A lab robot's touch screen sits behind a sloping cover 3 mm thick, and we need a frame that hides the cut edge of the opening and leads the eye and finger to the glass. Measured from the middle of the cover's outer face, the opening is 138.5 × 105.5 mm with 7 mm corners. The glass lies 3 mm behind that face and shows an area of 132 × 99 mm, which must stay clear. A trim sheet 2.5 mm thick lies on the cover around the frame; its own opening is 146.4 × 111.4 mm with 9 mm corners, and the frame may stand up to 1 mm above it. Gloved fingers and wiping cloths are the only load. Adhesive film under the frame holds it to the cover's face. We make 150 a year and have no money for a mould.

The frame has to fill two openings of different size and slope down to the glass, all in one thin ring. Printing it in PA12 powder gives that shape without a tool, and paint covers the grain.

The outer flange is 146 × 111 mm, which leaves 0.2 mm a side in the trim sheet. It is 3 mm thick, so it stands 0.5 mm above the sheet. Behind it a collar of 138 × 105 mm reaches 2.5 mm into the cover, with 0.25 mm of play a side, and centres the frame. Powder printing holds about 0.3%, or 0.4 mm on 146, which can use up all the play in the trim sheet; so the edges of flange and collar are rubbed down to size before painting.

The collar ends 0.5 mm short of the glass. One as deep as the cover's 3 mm would have no gap, and printed a little long it would press on the touch screen and hold the flange off its film.

The window grows from 133.5 × 100.5 mm at the collar's end to 139 × 106 mm at the front. That is 2.75 mm over a depth of 5.5, a lean of about 27 degrees, so a finger reaches the edge of the picture. The wall is thinnest where collar meets flange, at 0.9 mm square to the slope; the cover's edge stands close behind it there.

At the collar's end the window is 0.75 mm a side larger than the picture. The play can take 0.25 mm of that. A frame printed 0.3% small takes 0.2 mm more through its window and 0.2 mm through its looser collar, which leaves 0.1 mm. The window's corners are 0.5 mm there and 7.5 mm at the front. A window of the picture's own size with 4 mm corners would hide 1.7 mm of each corner of the picture, measured diagonally, and the play would let one side hide another 0.25 mm.

So sharp a window leaves hardly any wall in a collar with 7 mm corners, so the collar's are 4 mm. We ask the cover's designer to make the corners of the opening 4 mm too, instead of 7; the collar does not go in otherwise.

The model, in build123d:

```python
"""Screen rim."""

import math
from build123d import *

X, Y, Z = Vector(1, 0, 0), Vector(0, 1, 0), Vector(0, 0, 1)
COVER_WALL = 3
SCREEN = (132, 99)
RIM = (146, 111)
BEZEL_T = 2.5
GLASS_GAP = 0.5  # keeps a collar that is printed long off the touch screen
PICTURE_SPARE = 0.75  # the window's margin around the picture, for the collar's play and the print's error
COLLAR_R = 4  # the corners of the cover's opening are to match
ADD, CUT = Mode.ADD, Mode.SUBTRACT


def about(half, middle=0):
    return middle - half, middle + half


def outline(corners):
    """A face from its corners: (u, v), or (u, v, radius) where the corner is rounded."""
    points, marks = [Vector(*c[:2]) for c in corners], []
    for k, (corner, p) in enumerate(zip(corners, points)):
        back, on = (points[k - 1] - p).normalized(), (points[(k + 1) % len(points)] - p).normalized()
        radius, half = corner[2] if len(corner) > 2 else 0, math.radians(back.get_angle(on)) / 2
        run = radius / math.tan(half)
        marks.append((p + back * run, p + (back + on).normalized() * (radius / math.sin(half) - radius), p + on * run) if radius else (p, p, p))
    arcs = [Edge.make_three_point_arc(*m) for m in marks if (m[0] - m[2]).length > 1e-6]
    lines = [Edge.make_line(a[2], b[0]) for a, b in zip(marks, marks[1:] + marks[:1]) if (a[2] - b[0]).length > 1e-6]
    return Face(Wire(arcs + lines))


def rectangle(us, vs, radius=0):
    return outline([(us[0], vs[0], radius), (us[1], vs[0], radius), (us[1], vs[1], radius), (us[0], vs[1], radius)])


def prism(sketches, axis, span, mode=ADD):
    """Extrudes sketches along an axis; they are drawn in (y, z) for X, (x, z) for Y and (x, y) for Z."""
    plane = Plane.YZ if axis == X else Plane.XZ if axis == Y else Plane.XY
    faces = [Pos(axis * span[0]) * (plane * s) for s in (sketches if isinstance(sketches, list) else [sketches])]
    extrude(faces, amount=span[1] - span[0], dir=axis, mode=mode)


def block(xs, ys, zs, mode=ADD, radius=0):
    prism(rectangle(xs, ys, radius), Z, zs, mode)


with BuildPart() as p:
    block(about(RIM[0] / 2), about(RIM[1] / 2), (0, BEZEL_T + 0.5), radius=9)
    block(about(SCREEN[0] / 2 + 3), about(SCREEN[1] / 2 + 3), (GLASS_GAP - COVER_WALL, 0), radius=COLLAR_R)
    loft([Pos(0, 0, z) * rectangle(about(SCREEN[0] / 2 + grow), about(SCREEN[1] / 2 + grow), radius)
          for z, grow, radius in ((GLASS_GAP - COVER_WALL, PICTURE_SPARE, 0.5), (BEZEL_T + 0.5, 3.5, 7.5))], ruled=True, mode=CUT)

result = p.part
```
